A pump's frequency converter, about 6 kg in a case 276 mm wide and 272 mm high, hangs by its rear wall on four M8 bolts that reach 7.5 mm past the 18 mm spacers outside it. From the middle of the lower edge, seen from the pump, the bolts are at (±63, 42) and (±63, 237), three frame bars end at (±130.6, 264.6) and (130.6, 7.4), and two cross bars take M3 screws 30 and 112 mm either side, at heights of 16 and 256 mm. Inside, the wall also carries a power supply 4 mm off it (M4, 150 x 50 mm round (15, 186)), a drive board on six M3 standoffs (three columns 95 mm apart, two rows 80 mm apart, round (34, 73)) that sheds its transistors' heat through a 36 x 56 mm pad, and earth studs M4 at (-110, 76) and (-110, 100); we build 400 a year.

The M8 threads set the thickness. A plate of 7.94 mm takes all 7.5 mm of each bolt, about six turns, and the bolt still ends 0.5 mm short of the inner face, clear of the power supply. A 2.7 mm sheet would hold two turns. The load itself is small: 60 N at most 106 mm from the bracket, over bolts 195 mm apart, pulls the upper pair with at most 33 N.

The plate is 6061-T6, milled, drilled and tapped. It spreads the transistors' heat from the pad, and its outer face gives that heat to the air in the 18 mm gap. It is left bare, because paint under the earth studs' washers would insulate them.

The outline of 276 x 272 mm covers the ends of the case's sheets. Screws for the bars and the supply, and the earth studs, are countersunk from outside. The board's standoffs screw straight into tapped holes, so they need no nuts.

The part in OpenSCAD (millimetres):

```openscad
// Back plate.

$fn = 96;
eps = 0.01;

CLEAR = [[3, 3.4], [4, 4.5]];
PLATE_T = 7.94;
HANGERS = [for (z = [42, 237], y = [-63, 63]) [y, z]];
CASE_Y = 138;
CASE_H = 272;
PANEL_T = 2.66;
INNER_Y = CASE_Y - PANEL_T;
INNER_TOP = CASE_H - PANEL_T;
BAR = 9.525;
RAIL_Y = INNER_Y - BAR / 2;
RAIL_Z = INNER_TOP - BAR / 2;
FACE_SCREW_Z = 256;
LEDGE_SCREW_Y = [-112, -30, 30, 112];
SUPPLY_AT = [15, 186];
SUPPLY_PITCH = [150, 50];
BOARD_AT = [34, 73];
BOARD_PITCH = [95, 80];

function corners_of(pitch, at = [0, 0]) =
    [for (j = [1, -1], i = [-1, 1]) at + [i * pitch[0] / 2, j * pitch[1] / 2]];

RAIL_ENDS = [[-RAIL_Y, RAIL_Z], [RAIL_Y, RAIL_Z], [RAIL_Y, CASE_H - RAIL_Z]];
BACK_POINTS = concat(
    RAIL_ENDS,
    [for (z = [FACE_SCREW_Z, CASE_H - FACE_SCREW_Z], y = LEDGE_SCREW_Y) [y, z]]
);
BOARD_POINTS = [for (j = [1, -1], i = [-1, 0, 1]) [i * BOARD_PITCH[0], j * BOARD_PITCH[1] / 2]];
EARTH_POINTS = [[-110, 76], [-110, 100]];

module plain_holes(points, d, depth) {
    for (p = points)
        translate([p[0], p[1], -depth - eps])
            cylinder(h = depth + 2 * eps, d = d);
}

module sunk_holes(points, d, depth) {
    sink_r = 1.12 * d;
    plain_holes(points, lookup(d, CLEAR), depth);
    // 90 degree countersink
    for (p = points)
        translate([p[0], p[1], -sink_r])
            cylinder(h = sink_r + eps, r1 = 0, r2 = sink_r + eps);
}

// A flat panel with its outer face on z = 0.
module panel(x0, x1, y0, y1, screws, t = PANEL_T) {
    difference() {
        translate([x0, y0, -t])
            cube([x1 - x0, y1 - y0, t]);
        sunk_holes(screws, 3, t);
    }
}

difference() {
    panel(-CASE_Y, CASE_Y, 0, CASE_H, BACK_POINTS, PLATE_T);
    sunk_holes(concat(corners_of(SUPPLY_PITCH, SUPPLY_AT), EARTH_POINTS), 4, PLATE_T);
    plain_holes(HANGERS, 8, PLATE_T);
    plain_holes([for (p = BOARD_POINTS) BOARD_AT + p], 3, PLATE_T);
}
```
